A servo opens each of the drone's two belly doors through a short link. I need the piece on the door that the link pulls on; 60 a year.

Datum is the door's hinge line. With the door shut, the link's pin is 28 mm inboard of it and 12 mm above, and runs fore and aft. The pin is a shoulder screw with an M3 thread. The door is a 3 mm aluminium plate, 124 mm wide, with its upper face 1.5 mm above the hinge line; you may put holes in it where you like. Fore and aft, the fuselage frame's rear face is at 0 and the front face of the link, which is 4 mm thick, at 14 mm, so your part stands between them.

The link pulls straight up. If the door jams with the pin 0.4 mm short of shut, the servo can pull with about 660 N. The door's underside is in the airflow and should stay nearly smooth.

A pull at one point would bend a 3 mm door, so the horn is also a short stiffener: a bar 65 mm long and 10 mm high across the door, which rises to 15.5 mm at the pin. The profile is laser-cut from 8 mm 6061-T6 plate, then drilled and tapped in a jig.

Two M4 threads from below, 44 mm apart, take screws through the door, with only low heads outside. The nearer one is 10 mm from the pin. With 660 N in line with the bar it would hold 660 x 54 / 44 = 810 N. But the link's middle is 6 mm aft of the bar's, so the pull also tips the horn on the front edge of its foot, 4 mm from the screws. Together they hold 660 x 10 / 4 = 1650 N, and the nearer one may take nearly all of it: about 190 MPa in an M4 steel screw, which carries that. At the nearer screw the bar sees 6.6 Nm; with the thread taken out, 4 x 10 mm remains, and the stress is about 100 MPa.

The 8 mm thickness leaves 2 mm beside each M4 thread and gives the M3 pin 8 mm of thread. It also leaves 6 mm to the frame.

The model, in CadQuery:

```python
"""Door horn, as it stands on the shut left door.

The hinge line is at x = z = 0, inboard is -x and forward is -y.
y = 0 is the middle of the horn's thickness, 10 mm aft of the frame's rear face.
"""

import cadquery as cq

DOOR_T = 3
DOOR_PIN, DOOR_HORN_T, DOOR_HORN_H = (-28, 12), 8, 10  # the link's pin from the hinge

DOOR_HORN_SCREWS = [(DOOR_PIN[0] - x, 0) for x in (10, 54)]


def door_horn_blank():
    (far, _), (x, z), foot, eye = DOOR_HORN_SCREWS[1], DOOR_PIN, DOOR_T / 2, 5
    return (
        cq.Workplane("XZ")
        .polyline([
            (far - 6, foot),
            (x + eye, foot),
            (x + eye, z + eye),
            (x - eye + 2, z + eye),
            (x - eye - 2, foot + DOOR_HORN_H),
            (far - 6, foot + DOOR_HORN_H),
        ])
        .close()
        .extrude(DOOR_HORN_T / 2, both=True)
        .edges("|Y and (not <Z)")
        .fillet(3)
    )


# threads stand at their major diameter
pin_hole = cq.Workplane("XZ").pushPoints([DOOR_PIN]).circle(3 / 2).extrude(DOOR_HORN_T, both=True)
screw_holes = (
    cq.Workplane("XY", origin=(0, 0, DOOR_T / 2))
    .pushPoints(DOOR_HORN_SCREWS)
    .circle(4 / 2)
    .extrude(DOOR_HORN_H + 1.5)
)

result = door_horn_blank().cut(pin_hole).cut(screw_holes)
```
